- Brings a tilting post upright again after a bump, and keeps grass and grit out of the ball seat below. Four posts carry the floating cover of a robotic mower.
- Datum: the centre the post tilts about.
- Outer neighbour: a fixed plastic tower, 34.8 mm bore, its top edge at +9 mm and 40.4 mm across.
- Inner neighbour: the post, about 10.9 mm thick, with a bead whose underside is at +10.5 mm.
- The ball seat's rim is at 0.
- On the steepest slope the cover pushes with 3.6 N at +42 mm, and the post should stay nearly upright. In a bump it must tilt 14 degrees.
- Rain, sun, frost. 32,000 a year.

Centring and sealing both call for something soft that fills the gap all round, so this is one solid ring of EPDM, which stands weather and returns to shape.

It acts close to the pivot. The cover's 3.6 N at 42 mm becomes about 22 N at 6.75 mm, half way up the part inside the tower. The rubber therefore fills the whole gap of some 12 mm, with no thin web. At 14 degrees the post moves less than 2 mm there, a modest squeeze. The stiffness is still to be tested.

The plug is 35.6 mm across for a 34.8 mm bore, and the hole 10.5 mm for a 10.9 mm post, so it grips both without glue. It starts at +4.5 mm, clear of the ball seat. A lip 1.5 mm thick lies on the tower's edge, sets the depth and sheds water. Its top meets the post's bead at +10.5 mm. The ring is compression moulded, parted under the lip.

CAD program (CadQuery, mm):

```python
"""Centring ring. Rubber between rocker and tower: it holds the shell centred on a slope, gives way to a bump, and keeps grass out of the ball seat."""

import cadquery as cq

TOWER_R = 21
STEM_D = 6
TOWER_TOP, TOWER_BORE, CENTRING_ENDS = 9, 17.4, (4.5, 10.5)


def turned(profile):
    return cq.Workplane("XZ").polyline(profile).close().revolve(360, (0, 0, 0), (0, 1, 0))


(low, top), bore, plug = CENTRING_ENDS, STEM_D / 2 + 2.25, TOWER_BORE + 0.4
ring = turned([(bore + 0.5, low), (plug - 0.8, low), (plug, low + 1), (plug, TOWER_TOP), (TOWER_R - 1, TOWER_TOP), (TOWER_R - 1.5, top), (bore, top), (bore, low + 0.5)])

result = ring
```
